This is the rear roof of a small quadcopter, over a battery pack that slides in from the tail. Sizes are from the craft's middle: x sideways, y aft, z above the ground.

- Fill the upper shell's opening: x ±12.6 at y -17.5, ±17 at -14.3, ±20 at 0.3, then the full width to y 54, down to z 36.6. The shell's edge stands 0.2 outside.
- Carry on the shell's skin. The centre is 40.9 high at y -17, 41.2 at 4 and 40.3 at 54. The shoulders are 38.3 high at x 20.6 (y 4) and 37.7 at x 18.2 (y 54).
- The shell offers three ledges, 4.6 wide, undersides at z 34.45, 0.25 outside the outline, at (0, -17.5) and (±7, 54).
- Keep the pack, top at z 28.9, from lifting. A circuit board, top at z 32, ends at y 4.
- Press lightly on a 6 x 6 foam block at (7.6, -2.6), top at z 39.
- 100,000 a year.

The panel closes a hole, holds a pack down and presses on a foam. One ABS moulding with a 1 mm wall does all three.

The pack's top lies about 11 mm below the roof, so a single rib hangs down to z 29.15 and leaves 0.25 mm over the pack. It starts at y 5.5, clear of the circuit board. Its last 5 mm rise at 20° toward the tail, so that an incoming pack slides under instead of butting against it.

The foam's top is about 1.1 mm short of the roof. Two short ribs reach down to z 38.1 and sink 0.9 mm into it.

Three hooks, 3.4 mm wide, hold the panel without screws. Their barbs reach 0.85 mm past the outline, which puts 0.6 mm under each ledge. Steel passing the panel's ends forms the catches, so the mould needs no slides. The ribs' roots are rounded by 0.5 mm.

CAD program (CadQuery, mm):

```python
"""Rear panel."""

import math
import cadquery as cq

WALL = 1.0
DRAFT = 1.0
RIB_DRAFT = 0.6
SHUT_OFF = 3.0
COVE = 0.5
SPLIT, BELLY, CHINE = 22, 16.7, 20
HULL = [
    (-72, 11.4, 33.4, 14.5, 33.4, 18.5, 32.9, 22.8, 31.4, 25.0, 27.0, 25.2, 3.0, 17.0),
    (-66, 11.8, 35.3, 14.5, 35.4, 18.5, 35.6, 23.8, 35.0, 25.6, 30.5, 25.8, 3.0, 16.9),
    (-60, 12.0, 37.0, 14.5, 37.1, 18.5, 37.4, 24.4, 37.3, 26.1, 33.0, 26.4, 3.1, 16.8),
    (-56, 12.2, 37.6, 14.5, 37.7, 18.5, 38.3, 24.6, 38.2, 26.5, 34.0, 26.8, 3.3, BELLY),
    (-50, 12.3, 38.3, 14.7, 38.8, 18.1, 42.9, 24.8, 42.7, 27.2, 36.0, 27.5, 3.6, BELLY),
    (-46, 12.3, 38.7, 14.8, 39.3, 18.1, 43.6, 25.0, 43.4, 27.7, 36.5, 28.0, 3.6, BELLY),
    (-30, 12.4, 40.1, 15.3, 40.5, 18.6, 42.6, 25.6, 42.3, 28.2, 37.0, 28.5, 3.6, BELLY),
    (-17, 12.5, 40.9, 15.3, 40.9, 18.7, 41.3, 25.4, 40.6, 27.4, 36.0, 27.7, 3.5, BELLY),
    (-7, 12.5, 41.1, 15.0, 41.0, 17.8, 40.6, 22.8, 38.8, 24.0, 35.0, 24.3, 3.0, BELLY),
    (4, 12.5, 41.2, 14.5, 41.1, 17.0, 40.6, 20.6, 38.3, 21.2, 35.0, 21.5, 2.6, BELLY),
    (22, 12.0, 41.1, 14.0, 41.0, 16.0, 40.6, 20.2, 38.2, 20.7, 35.0, 21.0, 2.5, BELLY),
    (54, 10.0, 40.3, 12.2, 40.2, 14.2, 40.0, 18.2, 37.7, 18.6, 34.5, 18.9, 2.3, BELLY),
    (66, 9.0, 38.9, 11.0, 38.8, 13.0, 38.6, 16.3, 35.6, 16.8, 32.0, 17.1, 2.0, BELLY),
]
HULL_BLENDS = (1.0, 1.8, 2.8, 2.6, 1.6, 0, 0.8, 1.0)  # length of the blend at each corner of a section
HULL_STEP = 3  # between lofted sections
PANEL_SEAM = [(12.6, -17.5), (17, -14.3), (20, 0.3), (26, 3.3), (26, 54)]
PANEL_Z = 36.6
PANEL_HOOK_X, PANEL_HOOK_W, PANEL_CATCH, PANEL_BARB = 7, 3.4, 34.4, 0.85
RIB_T = 1.0
PACK_Z1 = 28.9
TUNNEL_TOP = PACK_Z1 + 0.2
FLIGHT_Y = -18.5
FLIGHT_L = 45
BAROMETER = (7.6, -2.6)
FOAM_W = 6
FOAM_T = 6
FOAM_Z = 33
FOAM_BITE = 0.9


def tan(degrees):
    return math.tan(math.radians(degrees))


def symmetric(points):
    """The whole outline from its +x half."""
    return [*points, *((-x, y) for x, y in reversed(points))]


def inset(points, by):
    """A counter-clockwise polygon with its sides moved inward."""
    corners = [cq.Vector(*p) for p in points]
    inward = [cq.Vector(0, 0, 1).cross(b - a).normalized() for a, b in zip(corners, corners[1:] + corners[:1])]
    moved = [p + (m + n) * (by / (1 + m.dot(n))) for p, m, n in zip(corners, inward[-1:] + inward, inward)]
    return [(p.x, p.y) for p in moved]


def drafted(points, z0, z1, angle=DRAFT):
    """The polygon raised from z0 to z1, up or down, its walls leaning in by the draft angle."""
    start = [cq.Vector(x, y, z0) for x, y in points]
    end = [cq.Vector(x, y, z1) for x, y in inset(points, abs(z1 - z0) * tan(angle))]
    walls = [[a, b, d, c] for a, b, c, d in zip(start, start[1:] + start[:1], end, end[1:] + end[:1])]
    faces = [cq.Face.makeFromWires(cq.Wire.makePolygon(loop, close=True)) for loop in (start, end, *walls)]
    return cq.Workplane(obj=cq.Solid.makeSolid(cq.Shell.makeShell(faces)))


def rib(x0, x1, y0, y1, root, tip, angle=RIB_DRAFT):
    """A rib or block along z, true to size at its tip and wider at its root."""
    return drafted([(x0, y0), (x1, y0), (x1, y1), (x0, y1)], tip, root, -angle)


def between(rows, at):
    """The row at a place, on curves that pass through the given rows and never overshoot them."""
    rates = [[(v - u) / (b[0] - a[0]) for u, v in zip(a, b)] for a, b in zip(rows, rows[1:])]
    slopes = [rates[0], *([2 * p * q / (p + q) if p * q > 0 else 0 for p, q in zip(a, b)] for a, b in zip(rates, rates[1:])), rates[-1]]
    k = min(max(sum(r[0] <= at for r in rows) - 1, 0), len(rows) - 2)
    h = rows[k + 1][0] - rows[k][0]
    t = (at - rows[k][0]) / h
    return [(1 + 2 * t) * (1 - t) ** 2 * a + t * (1 - t) ** 2 * h * p + t * t * (3 - 2 * t) * b + t * t * (t - 1) * h * q
            for a, b, p, q in zip(rows[k], rows[k + 1], slopes[k], slopes[k + 1])]


def hull_corners(y):
    """The corners of the hull's section on the +x side, from the top down."""
    *top, half, bilge, belly = between(HULL, y)[1:]
    return [cq.Vector(x, y, z) for x, z in (*zip(top[::2], top[1::2]), (half, SPLIT), (half - 0.1, CHINE), (half - bilge, belly))]


def hull_section(y, wall):
    """The upper shell's section at y, a wall inside the skin. A room runs 1 past the split."""
    outer, ahead = hull_corners(y), hull_corners(y + 0.1)
    chain = [cq.Vector(0, y, outer[0].z), *outer, cq.Vector(0, y, outer[-1].z)]
    inward = [cq.Vector(0, 1, 0).cross(b - a).normalized() for a, b in zip(chain, chain[1:])]
    corners = []
    for p, q, m, n in zip(outer, ahead, inward, inward[1:]):
        lean = max(abs((q - p).dot(m)), abs((q - p).dot(n))) / 0.1
        corners.append(p + (m + n) * (wall * math.hypot(1, lean) / (1 + m.dot(n))))
    corners[5] = cq.Vector(corners[5].x, y, SPLIT - (1 if wall else 0))
    share = [(min(blend / (p - a).Length, 0.42), min(blend / (p - b).Length, 0.42)) for a, p, b, blend in zip(chain, outer, chain[2:], HULL_BLENDS)]
    chain = [cq.Vector(0, y, corners[0].z), *corners, cq.Vector(0, y, corners[-1].z)]
    right = [(p + (a - p) * s, p, p + (b - p) * t) for a, p, b, (s, t) in zip(chain, corners, chain[2:], share)][:6]
    ring = right + [tuple(cq.Vector(-p.x, y, p.z) for p in reversed(bend)) for bend in reversed(right)]
    edges = []
    for bend, following in zip(ring, ring[1:] + ring[:1]):
        if (bend[2] - bend[0]).Length:
            edges.append(cq.Edge.makeBezier(list(bend)))
        edges.append(cq.Edge.makeLine(bend[2], following[0]))
    return cq.Wire.assembleEdges(edges)


def hull(wall):
    """The lofted body of the upper shell, a wall inside the skin."""
    sections = [hull_section(y, wall) for y in range(-66 if wall else -63, HULL[-1][0] + 1, HULL_STEP)]
    return cq.Workplane(obj=cq.Solid.makeLoft(sections))


def slab(half, root, tip):
    """All within half of the plane x = 0 at the height tip, and more toward root: it tapers a hook's sides."""
    return rib(-half, half, -100, 100, root, tip, SHUT_OFF)


def panel_catches():
    """x and y of the rear panel's hooks, one at its front edge and two at its rear edge, each with the way out of the panel."""
    return [(0, PANEL_SEAM[0][1], -1), *((s * PANEL_HOOK_X, PANEL_SEAM[-1][1], 1) for s in (1, -1))]


def panel_hook(x, y, way, profile):
    """A profile in (out of the panel, z) at one of its hooks."""
    return (
        cq.Workplane("YZ")
        .polyline([(y + way * out, z) for out, z in profile])
        .close()
        .extrude(PANEL_HOOK_W, both=True)
        .intersect(slab(PANEL_HOOK_W / 2, 50, PANEL_CATCH - 2))
        .translate((x, 0, 0))
    )


(x, y), start, end = BAROMETER, FLIGHT_Y + FLIGHT_L / 2 + 1.5, PANEL_SEAM[-1][1] - 0.7

# the rib that holds the pack down, ramped toward the tail, where the pack comes in
ramp = (
    cq.Workplane("YZ")
    .polyline([(end - 5, TUNNEL_TOP), (end + 1, TUNNEL_TOP), (end + 1, TUNNEL_TOP + 6 * tan(20))])
    .close()
    .extrude(5, both=True)
)
bay_roof = rib(-RIB_T / 2, RIB_T / 2, start, end, 42, TUNNEL_TOP + 0.05).cut(ramp)

# the room under the roof, less the ribs that hang in it
room = hull(WALL).cut(bay_roof)
for k in (-1.5, 1.5):  # press the foam
    room = room.cut(rib(x + k - RIB_T / 2, x + k + RIB_T / 2, y - FOAM_W / 2, y + FOAM_W / 2, 42, FOAM_Z + FOAM_T - FOAM_BITE))

# round the ribs' roots
room = room.edges(cq.selectors.BoxSelector((-10.5, -10, 39), (10.5, 54, 41), boundingbox=True)).fillet(COVE)

keep = drafted(symmetric(PANEL_SEAM), PANEL_Z, 50).union(rib(-2, 2, start - 0.4, end + 0.4, TUNNEL_TOP - 1, PANEL_Z + 1, 0))
panel = hull(0).intersect(keep).cut(room)

for x, y, way in panel_catches():  # hooks
    roof = hull_corners(y)[0].z - 0.5
    panel = panel.union(panel_hook(x, y, way, [(0, roof), (0.08, PANEL_CATCH), (PANEL_BARB, PANEL_CATCH), (PANEL_BARB, PANEL_CATCH - 0.3), (0.1, PANEL_CATCH - 1.5), (-0.95, PANEL_CATCH - 1.5), (-1.05, roof)]))

result = panel
```
